At each end of a robot's upper arm a cable hose enters on the joint's axis, and its 15 mm bundle must turn into the hollow arm. We want one cover for both ends, so 600 a year.

The arm's opening is drop-shaped: radius 62 mm round the joint's axis, tapering to radius 24 about a point 135 mm along the arm. Round it runs a flat, milled land 16 mm wide and 9 thick, which can be tapped. A 1 mm gasket lies on it. Inside the opening the joint itself leaves little depth: at the shoulder, the tighter end, its clamp ring lies 13 mm below the land and the ring's screw heads only 3 mm. A 40 mm gap between the heads faces along the arm and lets the bundle pass.

The hose ends in a gland with an M25×1.5 thread 8 mm long, square to the land and exactly on the axis. The joint twists the hose, and people will knock against the cover. It also gets oil mist and splashes.

The bundle needs height to turn from the axis into the arm, so the cover is a shallow dome, 32 mm high with 27 mm of room inside. As a sand casting in A356 it takes the drop shape, the rounded edge and a thick place for the gland in one piece. The sides have 3° of draft so that the pattern draws.

Walls are 5 mm. Under the gland a 42 mm boss thickens the roof to 8 mm, which gives the gland's thread its full length.

The flange follows the arm's land, 6 mm thick. Six M4 screws stand 5 mm in from its edge: four round the large end and two at the tip. There their 7 mm heads just clear the foot of the dome. The rim is milled flat for the gasket. Turned half round, the piece that fits the shoulder also fits the elbow.

CAD program (build123d, mm):

```python
"""Arm cover."""

import math
from dataclasses import dataclass
from functools import cache
from build123d import *

ARM_LENGTH = 590
DRAFT = 1.5
LEAD_IN = 0.5
SPOT = 2  # depth of a spot face in a casting
SEAM = 1  # between castings that turn on each other
ZERO_PIN = 4  # the pin or key that joins the two sides of an axis at its zero
METRIC = {2: (0.4, 2.4, 3.8, 1.5), 3: (0.5, 3.4, 5.5, 2.5), 4: (0.7, 4.5, 7, 3), 5: (0.8, 5.5, 8.5, 4), 6: (1, 6.6, 10, 5),
          8: (1.25, 9, 13, 6), 10: (1.5, 11, 16, 8), 12: (1.75, 14, 18, 10)}
MOTOR_Y = 18  # faces of motors 2 and 3
JOINT_Y = 90  # middle of the shoulder and elbow seams
ARM_R2 = 110
ARM_R3 = 97
SEAM_R2, SEAM_R3 = 100, 92
ARM_FAR = 162
ARM_WALL = 8
ARM_DRAINS = (90, 135, 180, 225, 270), (90, 135)  # round each hub, where some pose brings it lowest
CAP_R, CAP_TIP_R, CAP_LENGTH, CAP_H = 78, 40, 135, 32


def plane(origin, z, x=(1, 0, 0)):
    return Plane(origin=origin, x_dir=x, z_dir=z)


def far(y, x=0, z=0):
    """A plane that faces +y; its sketch coordinates are x and -z."""
    return plane((x, y, z), (0, 1, 0))


def turned_over(on):
    return plane(on.origin, -on.z_dir, on.x_dir)


def polar(r, angle, centre=(0, 0)):
    return centre[0] + r * math.cos(math.radians(angle)), centre[1] + r * math.sin(math.radians(angle))


def circle_of(d, count, start=0):
    return [polar(d / 2, start + 360 * k / count) for k in range(count)]


def corners_of(w, h, centre=(0, 0)):
    return [(centre[0] + a * w / 2, centre[1] + b * h / 2) for a, b in ((-1, -1), (1, -1), (1, 1), (-1, 1))]


def outline(points, on=Plane.XY):
    """A face through corners (x, y) or (x, y, radius); ("arc", x, y) is a point on an arc between its neighbours."""
    nodes = []
    for k, p in enumerate(points):
        if p[0] == "arc":
            nodes.append((Vector(*p[1:]), True))
        elif len(p) == 3 and p[2]:
            corner = Vector(*p[:2])
            a, b = ((Vector(*q[:2]) - corner).normalized() for q in (points[k - 1], points[(k + 1) % len(points)]))
            half = math.radians(a.get_angle(b)) / 2
            crown = corner + (a + b).normalized() * (p[2] / math.sin(half) - p[2])
            nodes += [(corner + a * (p[2] / math.tan(half)), False), (crown, True), (corner + b * (p[2] / math.tan(half)), False)]
        else:
            nodes.append((Vector(*p[:2]), False))
    edges = []
    for k, (start, on_arc) in enumerate(nodes):
        after, curved = nodes[(k + 1) % len(nodes)]
        if curved:
            edges.append(Edge.make_three_point_arc(start, after, nodes[(k + 2) % len(nodes)][0]))
        elif not on_arc and (after - start).length > 1e-6:
            edges.append(Edge.make_line(start, after))
    face = Face(Wire(edges))
    return on * (face if face.normal_at().Z > 0 else Face(Wire([e.reversed() for e in edges[::-1]])))


def oblong(w, h, r=0, centre=(0, 0), on=Plane.XY):
    return outline([(*p, r) for p in corners_of(w, h, centre)], on)


def disc(d, centre=(0, 0), on=Plane.XY):
    return on * Face(Wire.make_circle(d / 2, Plane(origin=(*centre, 0))))


def drafted(face, amount, angle=DRAFT):
    """A prism whose sides lean in by the draft, with true planes and cones."""
    way = face.normal_at() * math.copysign(1, amount)
    prism = Solid.extrude(face, way * abs(amount))
    sides = [f for f in prism.faces() if abs(f.normal_at().dot(way)) < 0.01]
    return prism.draft(sides, Plane(face.center(), z_dir=way), angle)


@dataclass
class Holes:
    """Like holes that go into the plane "on". A sink (diameter, height) is the counterbore or spot face above it."""
    note: str
    on: Plane
    at: list
    d: float
    depth: float
    kind: str = "drill"  # or "tap", "ream"
    through: bool = False
    sink: tuple = None
    fine: float = None

    @property
    def pitch(self):
        return self.fine or METRIC[self.d][0]

    @property
    def drill(self):
        return round(self.d - self.pitch + 0.01, 1) if self.kind == "tap" else self.d - 0.2 if self.kind == "ream" else self.d

    @property
    def drill_depth(self):
        return self.depth + (0 if self.through or self.kind == "drill" else 3 * self.pitch if self.kind == "tap" else 1)

    def places(self, lift=0):
        return [self.on.location * Pos(*p, lift) for p in self.at]

    def from_behind(self):
        """The same through holes, seen from their other end."""
        return Holes(self.note, turned_over(self.on.offset(-self.depth)), [(x, -y) for x, y in self.at], self.d, self.depth, self.kind, True, fine=self.fine)

    def threads(self):
        return [{"male": False, "d": self.d, "pitch": self.pitch, "from": a.position, "to": b.position}
                for a, b in zip(self.places(), self.places(-self.depth)) if self.kind == "tap"]

    def cutters(self):
        r, core = self.d / 2, self.drill / 2
        top = [(0, self.sink[1]), (self.sink[0] / 2, self.sink[1]), (self.sink[0] / 2, 0), (r, 0)] if self.sink else [(0, 0), (r, 0)]
        point = [(core, -self.depth), (core, -self.drill_depth), (0, -self.drill_depth - 0.6 * core)]
        tool = Solid.revolve(outline(top + [(r, -self.depth)] + ([(0, -self.depth)] if self.through else point), Plane.XZ), 360, Axis.Z)
        return [place * tool for place in self.places()]


@dataclass
class Seat:
    """A stepped bore that goes into the plane "on": steps (diameter, depth), or (diameter, depth, "fit") with a lead-in."""
    note: str
    on: Plane
    steps: list

    def threads(self):
        return []

    def cutters(self):
        profile, mouth = [(0, 0)], 0
        for d, depth, *fit in self.steps:
            profile += [(d / 2 + LEAD_IN, -mouth), (d / 2, -mouth - LEAD_IN)] if fit else [(d / 2, -mouth)]
            profile.append((d / 2, -depth))
            mouth = depth
        return [self.on.location * Solid.revolve(outline(profile + [(0, -mouth)], Plane.XZ), 360, Axis.Z)]


@dataclass
class Slot:
    """A round-ended slot that goes into the plane "on", between two centres on its x."""
    note: str
    on: Plane
    ends: tuple
    width: float
    depth: float

    def places(self, lift=0):
        return [self.on.offset(lift).location]

    def threads(self):
        return []

    def cutters(self):
        a, b = self.ends
        return [Solid.extrude(oblong(abs(b - a) + self.width, self.width, self.width / 2, ((a + b) / 2, 0), self.on), -self.on.z_dir * self.depth)]


def clear(note, on, at, thread, depth, sink=None):
    """Through holes for screws of that thread."""
    return Holes(note, on, at, METRIC[thread][1], depth, through=True, sink=sink)


def machine(*features):
    for feature in features:
        add(feature.cutters(), mode=Mode.SUBTRACT)


def up(z):
    return Plane.XY.offset(z)


def down(z):
    return turned_over(up(z))


@dataclass
class Cycloid:
    """A two-stage cycloidal reducer, 121 to 1, in the frame of its motor."""
    pilot: float
    flange_d: float
    flange_t: float
    circle: float
    screw: int
    body: float
    out_d: float
    out_z: float
    out_circle: float
    out_screw: int
    crank_teeth: int
    face_ring: float  # bore of the O-ring in the carrier's face

    @property
    def case_holes(self):
        return circle_of(self.circle, 12)

    @property
    def out_holes(self):
        return [polar(self.out_circle / 2, group + a) for group in (60, 180, 300) for a in (-26, 0, 26)]

    @property
    def cranks(self):
        return circle_of(PINION_MODULE * (PINION_TEETH + self.crank_teeth), 3)


MAIN_CYCLOID = Cycloid(140, 176, 18, 160, 8, 144, 124, 112, 100, 10, 54, 80)
ELBOW_CYCLOID = Cycloid(118, 146, 14, 133, 6, 120, 105, 106, 84, 8, 45, 66)
CASE_Z = 66
OUT_PILOT = 4
OUT_PLATE = 15
PINION_MODULE = 1
PINION_TEETH = 18
ARM_HUBS = [far(MOTOR_Y), plane((ARM_LENGTH, MOTOR_Y, 0), (0, 1, 0), (-1, 0, 0))]  # the axes of shoulder (2) and elbow (3) at their motors' faces, in the arm's frame
ARM_CLIP = 15
ARM_CLIP_X = 126
ARM_CLIP_Y = 133
GLAND_THREAD = 25
ARM_EARTH = (ARM_CLIP_X, -18)


def clip_reach(d):
    """From a P-clip's bundle to its screw."""
    return d / 2 + 5.5


def carrier_screws(drive, unit, grip=OUT_PLATE, sink=None):
    return clear("carrier screws", drive.offset(unit.out_z + grip), unit.out_holes, unit.out_screw, grip, sink)


def cap_plan(inset, on=Plane.XY):
    """The drop shape of an arm cover, about its hub."""
    a = math.degrees(math.acos((CAP_R - CAP_TIP_R) / CAP_LENGTH))
    big, tip = CAP_R - inset, CAP_TIP_R - inset
    return outline([polar(big, a), ("arc", -big, 0), polar(big, -a), polar(tip, -a, (CAP_LENGTH, 0)), ("arc", CAP_LENGTH + tip, 0), polar(tip, a, (CAP_LENGTH, 0))], on)


CAP_SEATS = [hub.offset(ARM_FAR + 1 - MOTOR_Y) for hub in ARM_HUBS]
CAP_SCREWS = [polar(CAP_R - 5, a) for a in (-145, -75, 75, 145)] + [polar(CAP_TIP_R - 5, a, (CAP_LENGTH, 0)) for a in (-55, 55)]
CAP_FLANGE, CAP_RIM, CAP_WALL = 6, 16, 5


def hub_seat(hub, unit):
    mouth = JOINT_Y + SEAM / 2 - MOTOR_Y
    heads = CASE_Z + unit.flange_t + unit.screw + 2
    return Seat("carrier seat", turned_over(hub.offset(mouth)),
                [(unit.flange_d + 4, heads - mouth), (unit.body + 4, unit.out_z - OUT_PILOT - mouth), (unit.out_d, unit.out_z - mouth, "fit")])


SUMP = (60, 6)  # the grease pocket in the middle of each hub
UPPER_ARM = {"earth": Holes("earth screw", ARM_HUBS[1].offset(ARM_CLIP_Y - MOTOR_Y), [ARM_EARTH], 5, 8, "tap")}
for name, hub, seat, unit in zip(("shoulder", "elbow"), ARM_HUBS, CAP_SEATS, (MAIN_CYCLOID, ELBOW_CYCLOID)):
    UPPER_ARM[f"{name} seat"] = hub_seat(hub, unit)
    UPPER_ARM[f"{name} carrier"] = carrier_screws(hub, unit)
    UPPER_ARM[f"{name} grease"] = Holes("grease outlet", hub.offset(unit.out_z + OUT_PLATE + SPOT), [(0, 0)], 8, OUT_PLATE + SPOT - SUMP[1], "tap", True, fine=1)
    UPPER_ARM[f"{name} cover"] = Holes("cover screws", seat, CAP_SCREWS, 4, ARM_WALL + 1, "tap", True)
    UPPER_ARM[f"{name} clip"] = Holes("cable clip", hub.offset(ARM_CLIP_Y - MOTOR_Y), [(ARM_CLIP_X, clip_reach(ARM_CLIP))], 5, 8, "tap")
for name, seam in (("shoulder", SEAM_R2), ("elbow", SEAM_R3)):
    UPPER_ARM[f"{name} zero"] = Slot("mastering groove", UPPER_ARM[f"{name} seat"].on, (seam - 6, seam + 16), ZERO_PIN, 3)
for name, hub, r, angles in zip(("shoulder", "elbow"), ARM_HUBS, (ARM_R2, ARM_R3), ARM_DRAINS):
    UPPER_ARM[f"{name} drains"] = Holes("drains", hub.offset(ARM_FAR - MOTOR_Y), [polar(r - ARM_WALL - 3.5, a) for a in angles], 6, ARM_WALL + 4, through=True)
ARM_COVER = {
    "screws": clear("cover screws", up(CAP_FLANGE), CAP_SCREWS, 4, CAP_FLANGE),
    "gland": Holes("conduit gland", up(CAP_H), [(0, 0)], GLAND_THREAD, CAP_WALL + 3, "tap", True, fine=1.5),
}


def arm_cover_room():
    with BuildPart() as room:
        add(drafted(cap_plan(CAP_RIM), CAP_H - CAP_WALL, 3))
        fillet(room.faces().sort_by(Axis.Z)[-1].edges(), 14 - CAP_WALL)
        add(drafted(disc(42, on=down(CAP_H - CAP_WALL)), 3, 30), mode=Mode.SUBTRACT)
    return room.part


@cache
def arm_cover_casting():
    with BuildPart() as cover:
        add(drafted(cap_plan(CAP_RIM - CAP_WALL), CAP_H, 3))
        fillet(cover.faces().sort_by(Axis.Z)[-1].edges(), 14)
        add(drafted(cap_plan(0), CAP_FLANGE, 3))
        fillet(cover.faces().filter_by(Plane.XY).group_by(Axis.Z)[1][0].inner_wires()[0].edges(), 2)
        add(arm_cover_room(), mode=Mode.SUBTRACT)
    return cover.part


with BuildPart() as cover:
    add(arm_cover_casting())
    machine(*ARM_COVER.values())

result = cover.part
```
